- The user turns this to set how much paint a spray gun delivers, often with wet or gloved fingers.
- It sits for good on the rear end of an M5 adjusting screw, on a knurled pin of Ø3.56, 6 mm long. The screw's shoulder, Ø4.2 widening to Ø5, lies at the pin's front end.
- Turning takes about 30 N·mm, over 3.75 turns.
- In front, a 12 mm hexagon begins 8.5 mm ahead of the shoulder; the screw moves 3 mm toward it.
- Below, a spur of the handle lies 10 mm under the screw's axis.
- Thinners and paint mist; it should be light.
- 20,000 a year.

Wet fingers need a rough rim more than a large one. At 12.5 mm across, 30 N·mm takes only about 5 N at the rim, and nearly 4 mm stays free above the handle's spur.

The grip is thirty flutes, 0.4 mm deep. They are already in the extruded 6061-T6 bar, so the lathe turns the boss, bores and parts, with no knurling. Anodising protects the aluminium.

The bore is 3.5 mm for a 3.56 mm knurled pin, which makes a press fit without a cross pin or grub screw. The fit wants the pin's full 6 mm, but the fingers do not need a rim that long. So the rim is 3 mm thick and a slim boss carries the bore on forward, tapering from 7 to 5 mm, where it meets the screw's shoulder.

CAD program (FreeCAD, mm):

```python
"""Knob. Z points forward from its rear face; the screw's shoulder lies at z = 6."""

from math import cos, sin, tau

import FreeCAD as App
import Part
from FreeCAD import Vector

screw_thread = (5, 0.8)
knob_d = 12.5
knob_t = 3
knob_l = 6
pin_d = 3.5
knob_knurl = (knob_d, 30, 0.4)


def flutes(d, count, depth):
    """Section of a straight knurl."""
    tooth = ((-0.12, 0.02), (0.12, 0.02), (0.5, depth))  # share of a pitch, depth
    return [
        Vector((d / 2 - low) * cos(a := tau * (k + share) / count), (d / 2 - low) * sin(a), 0)
        for k in range(count)
        for share, low in tooth
    ]


def polygon_face(points):
    """Flat face inside a closed polygon."""
    return Part.Face(Part.makePolygon(points + points[:1]))


knob_outside = [(knob_d - 1, 0), (knob_d, 0.5), (knob_d, knob_t), (7, knob_t), (screw_thread[0], knob_l)]
knob_inside = [(pin_d, 0), (pin_d, knob_l)]

profile = polygon_face([Vector(d / 2, 0, z) for d, z in knob_outside + knob_inside[::-1]])
piece = profile.revolve(Vector(0, 0, 0), Vector(0, 0, 1), 360)
knurl = polygon_face(flutes(*knob_knurl)).extrude(Vector(0, 0, knob_l))

result = piece.common(knurl)
Part.show(result)
```
